Owners of pools with a shallow ledge pull four feet out of a floating robot's hull, so that it touches bottom sooner. This is one foot. z counts up from the keel, y runs along the hull, and the origin is the foot's own centre.

- Drawn in, it stays above z = 0. Pulled out, it reaches at least 20 mm below.
- It slides in a plate from z = 16.8 to 20, through a slot 4.5 × 16.5 mm (long side along y), and must not fall out.
- Above the plate is a pocket that narrows to 4.5 × 20.5 mm at its roof, z = 65.
- A sprung tooth in the plate, y = 3 to 8 mm, tip 0.8 mm from the centre plane on the +x side, holds it. For the tooth's arm, that side of the plate is cut away from the centre plane outward, y = −20 to 16.5 mm. A light pull draws it out; then it locks until a thumb moves the tooth.
- Load when out: 40 N upward, 10 N along y at the tip.
- Pool water, sand. 80,000 a year.

It slides wet and snaps over a tooth, so I choose acetal, moulded lying flat. The section is 4 × 16 mm, with the wide side along the hull, where the drag acts.

The pin runs from z = 3 to z = 65 and travels 25 mm, so its tip ends at z = −22. A head 20 mm wide and 20 mm high then lands on the plate, whose slot is only 16.5 mm long on the −x side. The tooth's side is open there, so half the head's thickness bears, 2 × 1.75 mm at each end.

Two notches 1.3 mm deep take the tooth. The one used when drawn in has a ramp at 35° to the pin's axis, so a pull lifts the tooth out. The other has square ends and locks. There 40 N bears on 1.2 × 5 mm, 6.7 MPa. The 10 N drag, 39 mm below the plate, gives 390 N·mm; with only the 2.7 mm left behind the notch counted, that is 3.4 MPa.

A finger hollow near the tip gives a hold. The edges taper 1° from the middle plane, where the mould parts.

The part in CadQuery (millimetres):

```python
"""Depth pin."""

import math
import cadquery as cq

LEG, LEG_Z, LEG_HEAD, LEG_TRAVEL = (4, 16), (3, 65), (20, 20), 25
GUIDE_TOP = 20
GUIDE_T = 3.2
TOOTH_Y = (3, 8)
TOOTH_BITE = 1.2
DETENT_ANGLE = 35


def slope(angle):
    return math.tan(math.radians(angle))


(foot, top), half = LEG_Z, LEG[1] / 2
outline = (
    cq.Sketch()
    .push([(0, (foot + top) / 2)])
    .rect(LEG[1], top - foot)
    .reset()
    .push([(0, top - LEG_HEAD[1] / 2)])  # the head stops on the guide
    .rect(*LEG_HEAD)
    .reset()
    .clean()
    .vertices("<Y")
    .fillet(5)
    .reset()
    .vertices(">Y")
    .chamfer(1)
    .reset()
)
pin = cq.Workplane("YZ").placeSketch(outline).extrude(LEG[0] / 2, both=True, taper=1)

tip, floor, out, low = LEG[0] / 2 - TOOTH_BITE, LEG[0] / 2 - TOOTH_BITE - 0.1, LEG[0], GUIDE_TOP - GUIDE_T - 0.4
ramp = [(x, GUIDE_TOP + (x - tip) / slope(DETENT_ANGLE)) for x in (out, floor)]
notches = (
    cq.Workplane("XZ", origin=(0, TOOTH_Y[0] - 0.5, 0))
    .polyline([(floor, low), (out, low), *ramp])
    .close()  # drawn in, the pin hangs on a ramp that lets go at a pull of 4 N
    .moveTo(floor, low + LEG_TRAVEL)
    .rect(out, GUIDE_TOP - low, centered=False)  # pulled out, it locks until the thumb frees it
    .extrude(-half)
)
hollow = (  # a finger hollow
    cq.Workplane("YZ", origin=(floor, 0, 0))
    .center(0, foot + 6)
    .slot2D(10, 5)
    .extrude(LEG[0])
)

result = pin.cut(notches).cut(hollow)
```
